We need the front of a toy's hand-held remote, 100,000 a year. It closes a separate band, 49 x 93 mm with 7.5 mm corners and 46 x 90 mm inside, whose front edge is the datum; four posts of the back, with 2.2 mm screws, end 11 mm behind it at 19.4 mm each side of the middle, 7.5 and 85.5 mm above the lower end. A soft key mat, 42.4 x 70.8 mm, has its face 2.4 mm ahead of the datum, and its 13 keys stand out to 6.5 mm and sink by 0.4 mm; a blue plate, 41.2 x 69.2 x 1 mm, frames the keys, and a small status lamp shines out 13.3 mm left of the middle, 86 mm up.

This is a shallow tray with many openings, all facing one way, so a plain two-part mould in ABS makes it.

The face lies 5 mm ahead of the band. The keys then stand 1.5 mm proud, enough to find by touch and more than their 0.4 mm travel. The wall behind the face is 2.6 mm thick and rests on the mat. A recess 1 mm deep takes the blue plate flush and leaves 1.6 mm under it.

The key holes are at least 0.2 mm larger than the keys all round, so the soft keys don't stick. The lamp has its own 3 mm hole.

A lip enters the band by 1.2 mm, with 0.1 mm of play, and lines up the two. Four bosses, 4.6 mm across at their ends, reach 11 mm back to the other half's posts, with 1.7 mm pilot holes. The screws thus draw front, band and back together from behind, and none shows on the face.

The part in FreeCAD (millimetres):

```python
"""Remote front. It faces -Y, with z up from the remote's lower end and x = 0 in the middle; the band's front edge, the datum, lies at y = -7."""

import math
import FreeCAD as App
import Part
from FreeCAD import Vector

DRAFT = 1.0
FINE = 0.65


def twin(points):
    """Half an outline, completed by its mirror image in the first coordinate."""
    return [*points, *((-p[0], *p[1:]) for p in points[::-1] if p[0])]


def shifted(points, by):
    """The corners of an outline moved outward by a distance."""
    count, out = len(points), []
    hand = math.copysign(1, sum(p[0] * q[1] - q[0] * p[1] for p, q in zip(points, [*points[1:], points[0]])))
    for k, p in enumerate(points):
        before, after = points[k - 1], points[(k + 1) % count]
        a = Vector(p[0] - before[0], p[1] - before[1], 0).normalize()
        b = Vector(after[0] - p[0], after[1] - p[1], 0).normalize()
        move = Vector(a.y + b.y, -a.x - b.x, 0) * (hand * by / (1 + a.dot(b)))
        r = max(p[2] + by * hand * math.copysign(1, a.cross(b).z), 0.15)
        out.append((p[0] + move.x, p[1] + move.y, r))
    return out


def rim(points, level):
    """A closed wire at y = level through rounded corners (x, z, radius)."""
    spots = [Vector(p[0], level, p[1]) for p in points]
    ends, edges = [], []
    for k, (p, here) in enumerate(zip(points, spots)):
        a = (spots[k - 1] - here).normalize()
        b = (spots[(k + 1) % len(spots)] - here).normalize()
        half, r = a.getAngle(b) / 2, p[2]
        middle = here + (a + b).normalize() * (r / math.sin(half) - r)
        ends.append((here + a * (r / math.tan(half)), middle, here + b * (r / math.tan(half))))
    for k, (start, middle, end) in enumerate(ends):
        edges.append(Part.LineSegment(ends[k - 1][2], start).toShape())
        edges.append(Part.Arc(start, middle, end).toShape())
    return Part.Wire(edges)


def prism(points, root, tip, draft=DRAFT, true_at=None):
    """An outline drawn out along Y from root to tip, narrowing by its draft; it has its sizes at the tip, or at true_at."""
    if not draft:
        return Part.Face(rim(points, root)).extrude(Vector(0, tip - root, 0))
    rate = math.copysign(1, tip - root) * math.tan(math.radians(draft))
    true_at = tip if true_at is None else true_at
    return Part.makeLoft([rim(shifted(points, (true_at - level) * rate), level) for level in (root, tip)], True, True)


def oblong(u0, u1, v0, v1, r):
    return [(u0, v0, r), (u1, v0, r), (u1, v1, r), (u0, v1, r)]


def peg(at, root, tip, d, draft=DRAFT):
    """A round boss or cored hole along Y at (x, z): d across at its tip, wider by its draft at the root."""
    start, way = Vector(at[0], root, at[1]), Vector(0, tip - root, 0)
    if not draft:
        return Part.makeCylinder(d / 2, way.Length, start, way)
    return Part.makeCone(d / 2 + way.Length * math.tan(math.radians(draft)), d / 2, way.Length, start, way)


SMALL_PILOT = 1.7
SMALL_BOSS = 4.6


def pilot(at, mouth, floor, d):
    """A cored hole for a tapping screw, d across 3 mm inside its mouth."""
    start = mouth - math.copysign(0.5, floor - mouth)
    return peg(at, start, floor, d - 2 * (abs(floor - mouth) - 3) * math.tan(math.radians(FINE)), FINE)


REMOTE = oblong(-24.5, 24.5, 0, 93, 7.5)
REMOTE_FACE = -12
BAND_FRONT = -7
FACE_PLATE = oblong(-20.6, 20.6, 11.8, 81, 0.8)
FACE_GATE = (0, 52.4)  # on the back of the face plate, over a hole in the front
PAD_FRONT = -9.4
REMOTE_ROUND_KEYS = [(0, 66.8, 10.6), (0, 32, 10.2), (0, 18.4, 10.2)]
REMOTE_KEYS = [
    [(18.6, 79, 2), (2.8, 79, 1), (3.4, 75.2, 1), (7.2, 72.6, 6), (8.8, 69, 1), (18.6, 69, 2)],
    [(18.6, 54.6, 2), (18.6, 64.6, 2), (8.8, 64.6, 1), (7.2, 61, 6), (3.4, 58.4, 1), (2.8, 54.6, 1)],
    oblong(1.8, 18.6, 42, 50.2, 2.5),
    oblong(8.4, 18.6, 27.3, 36.7, 2),
    oblong(8.4, 18.6, 13.7, 23.1, 2),
]
REMOTE_KEYS += [[(-p[0], *p[1:]) for p in key] for key in REMOTE_KEYS]
STATUS_LAMP = (-13.3, 86)
REMOTE_SCREWS, REMOTE_JOINT = twin([(19.4, 7.5), (19.4, 85.5)]), 4


def remote_key_shapes(root, tip, grow=0.0, draft=DRAFT):
    return [
        *(peg((x, z), root, tip, d + 2 * grow, draft) for x, z, d in REMOTE_ROUND_KEYS),
        *(prism(shifted(key, grow), root, tip, draft) for key in REMOTE_KEYS),
    ]


def remote_tray(joint, face, floor):
    """Front or back: a shallow tray with a lip that enters the band."""
    way = math.copysign(1, face)
    tray = prism(REMOTE, joint, face, true_at=joint)
    tray = tray.makeFillet(2.2, [e for e in tray.Edges if abs(e.CenterOfMass.y - face) < 1e-4])
    tray = tray.fuse(prism(shifted(REMOTE, -1.6), joint + way, joint - way * 1.2, 0)).removeSplitter()
    return tray.cut(prism(shifted(REMOTE, -2.7), joint - way * 2, floor))


front = remote_tray(BAND_FRONT, REMOTE_FACE, PAD_FRONT)
front = front.multiFuse([peg(at, PAD_FRONT - 0.5, REMOTE_JOINT, SMALL_BOSS) for at in REMOTE_SCREWS]).removeSplitter()
front = front.cut([pilot(at, REMOTE_JOINT, PAD_FRONT, SMALL_PILOT) for at in REMOTE_SCREWS])
front = front.cut([
    prism(shifted(FACE_PLATE, 0.08), REMOTE_FACE - 1, REMOTE_FACE + 1, 0),
    *remote_key_shapes(-8, -13, 0.3, 0),
    peg(STATUS_LAMP, -8, -13, 3, 0),
    peg(FACE_GATE, -8, -13, 2.5, 0),
])
front = front.cut([
    prism(oblong(-5.6, 5.6, 84.1, 86.9, 1.3), -13, REMOTE_FACE + 0.7, 0),
    peg((0, 5.8), REMOTE_FACE - 0.2, REMOTE_FACE + 0.6, 5.5, 60),
])

result = front.removeSplitter()
Part.show(result)
```
